A stepper motor of 0.7 kg and 0.9 N m has to be held at the end of a linear slide's base, in line with the screw that it turns. Taking the motor's axis as datum, the machine bed is 45 mm below it; the base's end face, 80 wide, reaches from there to 25 below, with M5 threads 35 below at ±10 and ±30 across, which stray by a few tenths, and two true 4 mm dowels 29.5 below at ±19, standing out 5 mm. The motor is 56.4 square with a 38.1 x 1.6 pilot and a 5 mm flange for M4 x 12 screws on a 47.14 square; its 20 mm shaft must reach at least 9 mm past the base's end face, into a rigid 18 mm coupling that dictates where the shaft runs. Only the base may touch the bed, and nothing may rise over 40 mm above the axis. We need 1,200 a year.

I mill this plate from 6061-T6 and cut everything that locates in one set-up, so that motor bore and dowel holes agree. It is 10 mm thick: the shaft then reaches 10 mm past the base, and the M4 screws get 7 mm of thread.

The coupling is rigid, so the motor must be free to follow the screw. The bore is 38.2 mm, which leaves the pilot 0.1 mm of play while the motor finds its centre; its four screws then hold it by friction.

The dowels, in 4.02 mm holes, place the plate. The M5 holes are 5.8 mm, wide enough for threads that stray, with 10 mm counterbores 5.5 deep on the motor's side. These end 30 mm below the axis, clear of the motor's body at 28.2.

The foot stops 0.5 mm above the bed. The top is 28 mm above the axis, about level with the motor, with its corners rounded to 5 mm.

The part in FreeCAD (millimetres):

```python
"""Motor plate, lying flat: the origin is on the motor's axis, in the face that the motor sits on, with X across, Y up and Z towards the base.

AXIS_Z, CORE_Z, DOWEL_Z, PLATE_FOOT and MOTOR_PLATE_TOP are heights above the bed.
"""

import FreeCAD as App
import Part
from FreeCAD import Vector

EDGE = 0.3  # broken edges, mouths of small holes
LEAD_IN = 0.5  # mouth of the pilot's seat
CORNER_R = 0.5  # broken corners of milled outlines
SLIP = 0.02  # a finished bore against what slides into it
DOWEL_D = 4
DOWEL_SLIP_D = DOWEL_D + SLIP
AXIS_Z = 45
BASE_W = 80
BASE_H = 20
CELL_YS = (-30, -10, 10, 30)
CORE_Z = BASE_H / 2
DOWEL_Y, DOWEL_Z = 19, 15.5
PLATE_T = 10
MOTOR_PLATE_TOP, MOTOR_PLATE_R = 73, 5
PLATE_HOLE_D, SINK_D, SINK_DEPTH = 5.8, 10, 5.5  # coarse holes for M5, since the extruded core holes stray and the dowels locate
PLATE_FOOT = 0.5  # so that the stage lies on its base alone
MOTOR_GRID = 47.14
PILOT_D = 38.1
PILOT_SEAT_D = PILOT_D + 0.1  # room for the pilot's run-out, so that it doesn't fight the coupling

UP, DOWN = Vector(0, 0, 1), Vector(0, 0, -1)


def hole(point, way, *steps, mouth=EDGE):
    """The room of a hole from point along way: (diameter, depth) steps under a chamfered mouth."""
    r = steps[0][0] / 2
    room = Part.makeCone(r + mouth, r, mouth, point, way)
    return room.multiFuse([Part.makeCylinder(d / 2, depth, point, way) for d, depth in steps])


def corners(grid):
    return [(s * grid[0] / 2, t * grid[1] / 2) for s in (-1, 1) for t in (-1, 1)]


PLATE_SCREWS = [(y, CORE_Z - AXIS_Z) for y in CELL_YS]
PLATE_DOWELS = [(s * DOWEL_Y, DOWEL_Z - AXIS_Z) for s in (-1, 1)]
MOTOR_HOLES = corners((MOTOR_GRID, MOTOR_GRID))

plate = Part.makeBox(BASE_W, MOTOR_PLATE_TOP - PLATE_FOOT, PLATE_T, Vector(-BASE_W / 2, PLATE_FOOT - AXIS_Z, 0))
uprights = [e for e in plate.Edges if abs(e.CenterOfMass.z - PLATE_T / 2) < 0.01]
top_corners = [e.CenterOfMass for e in uprights if e.CenterOfMass.y > 0]
plate = plate.makeFillet(CORNER_R, [e for e in uprights if e.CenterOfMass.y < 0])
plate = plate.makeFillet(
    MOTOR_PLATE_R,
    [e for e in plate.Edges if any(e.CenterOfMass.distanceToPoint(p) < 0.01 for p in top_corners)],
)
plate = plate.makeChamfer(EDGE, [e for e in plate.Edges if abs(e.CenterOfMass.z - PLATE_T / 2) > PLATE_T / 2 - 0.01])

holes = [hole(Vector(0, 0, 0), UP, (PILOT_SEAT_D, PLATE_T), mouth=LEAD_IN)]  # NEMA 23 pilot
holes += [hole(Vector(x, y, 0), UP, (4, PLATE_T)) for x, y in MOTOR_HOLES]  # NEMA 23 hole square
holes += [hole(Vector(x, y, 0), UP, (SINK_D, SINK_DEPTH), (PLATE_HOLE_D, PLATE_T)) for x, y in PLATE_SCREWS]
holes += [hole(Vector(x, y, PLATE_T), DOWN, (DOWEL_SLIP_D, PLATE_T)) for x, y in PLATE_DOWELS]
for room in holes:
    plate = plate.cut(room)

result = plate.removeSplitter()
Part.show(result)
```
